The lever that lifts the wafers in a prealigner needs a bearing block on the base plate.

Origin: middle of the pivot axis, which lies 3.5 mm from the plate's face; x toward the lever's roller, y along the axis.

- Lever: inner faces at y = ±31.5, with a crossbar whose near face is at x = -5. It swings 7.7°.
- Bushes: dry polymer, 4.5 mm outside, 6 mm long, ending at y = ±31.4 so that they guide the lever sideways.
- Pins: 3 x 12 mm, fixed in the lever, outer ends at y = ±37.5. To free the lever, the fitter drives each pin inward until it is out of the lever.
- Plate: M3 threads, 7.5 mm deep, at (7, ±18). On the side of the roller its face ends 29.5 mm from the middle, at a pocket 7 mm deep.
- The wafer turns 8.5 mm from the axis, on the side away from the plate.

If the lift jams, the lever presses toward the plate with 300 N, of which 267 N falls on one bush. It works in a clean room. We build 300 a year.

A plain bar does it, 62 x 16 x 7 mm, milled from 6061 and anodised. Its 7 mm height puts the axis 3.5 mm from the plate and leaves 1.26 mm of wall round the bushes.

Each bush is pressed in 5.6 mm and stands 0.4 mm proud. The lever then rubs on polymer and not on the block, with 0.1 mm of play on each side.

The seats are reamed 12 mm deep, about twice what the bushes need. That is the length of a pin, so a pin can be driven right in and the lever lifted off.

With their pilot holes the seats reach in to y = 17.8. Screws on the axis at y = 18 would break into them, so they stand 7 mm to the side. Their heads are sunk 3.5 mm and stay below the surface, away from the wafer.

A jam presses the block onto the plate, so the two M3 screws don't carry the 300 N. On the roller's side, where the 267 N falls, the last 1.5 mm of the block hangs over the plate's pocket. With 267 N on one bush and 33 N on the other, the 300 N acts 22 mm from the middle, still well over the plate.

The part in OpenSCAD (millimetres):

```openscad
// Pivot block.

$fn = 96;

CLEARANCE = 3.4;  // M3
COUNTERBORE = 6;
PRESS = 0.02;
PLATE_T = 19;
LIFT_Z = -22.5;
PIVOT_D = 3;
FORK_Y = [31.5, 37.5];
PIVOT_BLOCK = [-4, 12];
PIVOT_SCREWS = [[7, -18], [7, 18]];
PIVOT_SEAT = [12, 1.2];  // depth, and the pilot's run-on; the pins are driven in so far to take the lever off
PIVOT_BUSH = [PIVOT_D + 0.03, 4.5, 6];
PIVOT_BUSH_Y = FORK_Y[0] - 0.1;
PIVOT_BUSH_PROUD = 0.4;  // the bushes' ends guide the lever sideways
CHAMFER = 1;
eps = 0.01;

half = -PLATE_T - LIFT_Z;
reach = PIVOT_BUSH_Y - PIVOT_BUSH_PROUD;

function pilot_drill(d) = round((d - 0.2) * 10) / 10;

// A block with its upright edges chamfered.
module block(x, y, z, c) {
    translate([0, 0, z[0]])
        linear_extrude(z[1] - z[0])
            hull() {
                translate([x[0] + c, y[0]])
                    square([x[1] - x[0] - 2 * c, y[1] - y[0]]);
                translate([x[0], y[0] + c])
                    square([x[1] - x[0], y[1] - y[0] - 2 * c]);
            }
}

// A hole up along z, from just below the face at z = 0.
module drill(d, depth) {
    translate([0, 0, -eps])
        cylinder(d = d, h = depth + eps);
}

// A blind seat; its pilot hole runs on under the reamer.
module ream(d, depth, run_on) {
    drill(pilot_drill(d), depth + run_on);
    drill(d, depth);
}

module counterbore(depth, seat) {
    drill(CLEARANCE, depth + eps);
    drill(COUNTERBORE, seat);
}

difference() {
    block(PIVOT_BLOCK, [-reach, reach], [-half, half], CHAMFER);

    for (side = [-1, 1])
        translate([0, side * reach, 0])
            rotate([side * 90, 0, 0])
                ream(PIVOT_BUSH[1] - PRESS, PIVOT_SEAT[0], PIVOT_SEAT[1]);

    for (at = PIVOT_SCREWS)
        translate([at[0], at[1], -half])
            counterbore(2 * half, half);
}
```
